Background: two cast covers close the sides of a robot's lower arm against coolant, to IP67. Each needs a seal between its rim and the arm. The covers come off for service.

- Origin on the elbow axis, y along the arm away from the shoulder. The rim's outline runs round a 50 mm radius at (0, 0) and a 41.5 mm radius at (18, -111.5). Between them it bends at (58, -53) with radius 300 and, hollow, at (-31, -48) with radius 70.
- The rim is 3.3 mm wide and widens to pads about 16 mm across at the screws.
- M3 screws at (-7.5, 44), (-44.5, 5), (-27, -55), (-17.5, -118), (24, -147), (53.5, -107), (50.5, -44) and (40.5, 18).
- A steel ring 5 mm outside and 1 mm high round each screw sets the closed gap. The rings must not fall out while the cover is handled.
- Both faces are milled flat.
- Quantity: 1,200 a year.

With a rim only 3.3 mm wide and screws up to 64 mm apart, the seal must close under little force. A solid rubber sheet would bow the cover between the screws. I use closed-cell NBR foam, which resists coolant and soaks up none.

It is 1.5 mm thick and the rings stop it at 1 mm, so it is squeezed by a third all round, whatever the fitter's torque.

The outline copies the rim and its screw pads, so no foam hangs into the arm or shows outside. The holes are 4.6 mm, 0.4 under the rings, which are pushed in and stay there. The sheet is self-adhesive: it sticks to the cover and comes off with it. A flat shape like this is simply cut from sheet. Half are cut with the sheet turned over, because the two covers are mirror images.

The model, in build123d:

```python
"""Arm gasket, laid flat. The origin is on the shoulder axis; the elbow axis lies at y = 225."""

import math
from collections import namedtuple
from functools import cache
from build123d import *

Round = namedtuple("Round", "x y r")
Flat = namedtuple("Flat", "name way level high view")
Groove = namedtuple("Groove", "name way top depth d width sweep")  # round the y axis; d: its middle line
Slot = namedtuple("Slot", "name way top depth width ends")


def circle_of(pcd, angles, centre=(0, 0)):
    """Spots on a bolt circle: so many at even steps, or at the angles listed."""
    angles = [360 * k / angles for k in range(angles)] if isinstance(angles, int) else angles
    return [(centre[0] + pcd / 2 * math.cos(math.radians(a)), centre[1] + pcd / 2 * math.sin(math.radians(a))) for a in angles]


def oblong(x0, x1, y0, y1, r):
    return [(x0, y0, r), (x1, y0, r), (x1, y1, r), (x0, y1, r)]


ARM_LENGTH = 225  # from the shoulder axis (J2) to the elbow axis (J3)
ON_J3 = (0, ARM_LENGTH)
DRAFT = math.tan(math.radians(1.1))  # the walls lean so that the patterns draw
COVER_WALL = 3.3
GASKET, GASKET_GAP = 1.5, 1  # self-adhesive closed-cell NBR foam, free and squeezed down to its spacer rings
SPACERS, SPACER_GRIP = {3: (3.2, 5), 4: (4.2, 6)}, 0.4  # a ring is pushed into the gasket round each screw
COVER_SEAT = 4.2
LEAD_IN = 0.5
BOSS_D = 9
PITCH = {3: 0.5, 4: 0.7, 5: 0.8, 6: 1, 8: 1.25, 10: 1, 12: 1}
ARM_FACE = 76
ARM_CROWN = 94
SWELL_X, SWELL_Z, SWELL_R = 18, 113.5, 41.5
ARM_CHEEK = [Round(SWELL_X, SWELL_Z, SWELL_R), (58, 172, 300), Round(*ON_J3, 50), (-31, 177, 70)]
ARM_SCREWS = [(-7.5, 269), (-44.5, 230), (-27, 170), (-17.5, 107), (24, 78), (53.5, 118), (50.5, 181), (40.5, 243)]
ARM_BOSSES = [(3.5, 174.5), (28.5, 174.5)]


def side(y):
    """The plane at y in which side views are drawn: its x and y are the link's x and z."""
    return Plane.XZ.offset(-y)


def tangents(rings):
    """The straight runs, as pairs of points, from each (centre, radius) to the next."""
    runs = []
    for (a, ra), (b, rb) in zip(rings, rings[1:] + rings[:1]):
        turn = math.atan2((b - a).Y, (b - a).X) - math.acos((ra - rb) / (b - a).length)
        out = Vector(math.cos(turn), math.sin(turn))
        runs.append((a + out * ra, b + out * rb))
    return runs


def outline(view, inset=0.0):
    """The closed wire of a view, inset from it."""
    runs, rings = tangents([(Vector(c[:2]), c.r if isinstance(c, Round) else 0) for c in view]), []
    for c, before, after in zip(view, runs[-1:] + runs, runs):
        centre, r = Vector(c[:2]), c[2]
        if not isinstance(c, Round):
            u, v = ((b - a).normalized() for a, b in (before, after))
            centre, r = centre + (v - u) * r / abs(u.cross(v).Z), math.copysign(r, u.cross(v).Z)
        rings.append((centre, r - inset))
    runs, edges = tangents(rings), []
    for (a, b), (c, _) in zip(runs, runs[1:] + runs[:1]):
        edges += [Edge.make_line(a, b), Edge.make_tangent_arc(b, b - a, c)]
    return Wire(edges)


def slab(view, y0, y1, inset=0.0, true_at=None):
    """A side view drawn out from y0 to y1; with true_at it has draft, and its own size at that y."""
    lean = lambda y: 0 if true_at is None else (abs(y) - true_at) * DRAFT
    return Solid.make_loft([side(y) * outline(view, inset + lean(y)) for y in (y0, y1)], ruled=True)


def rod(d, start, end, d_end=None):
    """A cylinder or cone between two points."""
    way = Vector(end) - Vector(start)
    plane = Plane(start, z_dir=way)
    return Solid.make_cone(d / 2, d_end / 2, way.length, plane) if d_end else Solid.make_cylinder(d / 2, way.length, plane)


def creases(shape):
    """The edges at which two faces of a shape meet at an angle."""
    faces = {}
    for face in shape.faces():
        for edge in face.edges():
            faces.setdefault(edge, []).append(face)
    return ShapeList(e for e, f in faces.items() if len(f) == 2 and f[0].normal_at(e @ 0.5).get_angle(f[1].normal_at(e @ 0.5)) > 5)


def pad(d, spot, y0, y1):
    """A round boss or core print along y, d across at y1 and wider toward y0."""
    return rod(d + 4 * DRAFT * abs(y1 - y0), (spot[0], y0, spot[1]), (spot[0], y1, spot[1]), d)


def direction(way):
    return Vector(*((way[1] == a) * (1 if way[0] == "+" else -1) for a in "XYZ"))


def point(way, level, spot):
    values = list(spot[:2])
    values.insert("XYZ".index(way[1]), level)
    return Vector(*values)


def tap_drill(cut):
    """Diameter and depth of the hole that a thread is tapped in."""
    return cut.d - PITCH[cut.d], cut.depth + {"tap": 2.5, "tap flat": 1.7, "tap through": 0}[cut.how] * PITCH[cut.d]


def groove_plan(cut):
    with BuildSketch() as plan:
        if isinstance(cut, Slot):
            SlotCenterPoint((Vector(cut.ends[0]) + Vector(cut.ends[1])) / 2, cut.ends[1], cut.width)
        elif cut.sweep == 360:
            Circle((cut.d + cut.width) / 2)
            Circle((cut.d - cut.width) / 2, mode=Mode.SUBTRACT)
        else:
            SlotArc(Edge.make_three_point_arc(*circle_of(cut.d, (-cut.sweep / 2, 0, cut.sweep / 2))), cut.width)
    return plan.face()


def level_plane(way, level):
    """The plane at a level of an axis, in which spots and views are drawn."""
    return {"X": Plane.YZ.offset(level), "Y": side(level), "Z": Plane.XY.offset(level)}[way[1]]


def cutters(cut):
    """What a machined feature takes away."""
    out = direction(cut.way)
    if isinstance(cut, Flat):
        return [Solid.extrude(Face(level_plane(cut.way, cut.level) * outline(cut.view)), out * cut.high)]
    if isinstance(cut, (Groove, Slot)):
        return [Solid.extrude(level_plane(cut.way, cut.top) * groove_plan(cut), out * -cut.depth)]
    if cut.how == "spigot":
        return [Plane(point(cut.way, cut.top, s), z_dir=out) * ring(cut.d, cut.d + 8, -cut.depth, 0.1) for s in cut.spots]
    r = cut.d / 2
    if cut.how == "bore":
        section = [(r + LEAD_IN + 0.1, 0.1), (r, -LEAD_IN), (r, -cut.depth)]
    elif cut.how == "sink":
        section = [(r + 0.1, 0.1), (r - cut.depth, -cut.depth)]
    else:
        section = [(r, 0.1), (r, -cut.depth)]
    tip = -cut.depth
    if cut.how in ("tap", "tap flat"):
        d, depth = tap_drill(cut)
        section, tip = section + [(d / 2, -cut.depth), (d / 2, -depth)], -depth - 0.3 * d * (cut.how == "tap")
    elif cut.how == "ream":
        section, tip = section + [(r - 0.1, -cut.depth), (r - 0.1, -cut.depth - 0.6)], -cut.depth - 0.6 - 0.6 * (r - 0.1)
    tool = Solid.revolve(Face(Wire.make_polygon([(x, 0, z) for x, z in [(0, 0.1), *section, (0, tip)]])), 360, Axis.Z)
    return [Plane(point(cut.way, cut.top, s), z_dir=out) * tool for s in cut.spots]


def turned(section):
    """A body of revolution about z from its half section of (diameter, z)."""
    with BuildPart() as body:
        with BuildSketch(Plane.XZ):
            Polygon(*[(d / 2, z) for d, z in section], align=None)
        revolve(axis=Axis.Z)
    return body.part


def ring(bore, outside, z0, z1):
    return turned([(bore, z0), (outside, z0), (outside, z1), (bore, z1)])


@cache
def arm_cover_skin(wall=0.0):
    crown_r = 130
    along = Vector(-SWELL_X, 0, ARM_LENGTH - SWELL_Z)
    middle = Vector(SWELL_X + 3, ARM_CROWN - crown_r, SWELL_Z)
    with BuildPart() as skin:
        add(slab(ARM_CHEEK, ARM_FACE - 10, 100, wall, ARM_FACE))
        with BuildSketch(Plane(middle - along, x_dir=(0, -1, 0), z_dir=along)):
            Circle(crown_r - wall)
        extrude(amount=3 * along.length, mode=Mode.INTERSECT)
        fillet([e for e in creases(skin.part) if (e @ 0.5).Y > ARM_FACE], 7 - wall)
    return skin.part


Cover = namedtuple("Cover", "skin way face crown screws recess bosses ties wall seat", defaults=[[], COVER_WALL, COVER_SEAT])
ARM_COVER = Cover(arm_cover_skin, "+Y", ARM_FACE + GASKET_GAP, ARM_CROWN, ARM_SCREWS, 9, ARM_BOSSES)


def beyond(way, level):
    return cutters(Flat("", way, level, 100, oblong(-300, 300, -300, 500, 1)))[0]


def cover_plane(cover, lift=0.0):
    return side(cover.face + lift) if cover.way == "+Y" else Plane.YZ.offset(cover.face + lift)


def cover_pillars(cover):
    return [rod(cover.recess + 2 * cover.wall, point(cover.way, cover.face - 5, p), point(cover.way, cover.crown, p), cover.recess + 2 * cover.wall + 2) for p in cover.screws + cover.ties]


def cover_room(cover):
    with BuildPart() as room:
        add(cover.skin(cover.wall) & beyond(cover.way, cover.face - 2))
        add(cover_pillars(cover), mode=Mode.SUBTRACT)
        for p in cover.bosses:
            add(pad(BOSS_D, p, cover.crown, cover.crown - 9), mode=Mode.SUBTRACT)
    return room.part


cover = ARM_COVER

plane = cover_plane(cover)
sheet = Face.make_rect(1000, 1000, plane)
with BuildPart() as gasket:
    with BuildSketch():
        add([plane.to_local_coords(f) for f in (cover.skin() & sheet).faces()])
        add([plane.to_local_coords(f) for f in (cover_room(cover) & sheet).faces()], mode=Mode.SUBTRACT)
        with Locations(*cover.screws):
            Circle((SPACERS[3][1] - SPACER_GRIP) / 2, mode=Mode.SUBTRACT)
    extrude(amount=GASKET, dir=(0, 0, 1))

result = gasket.part
```
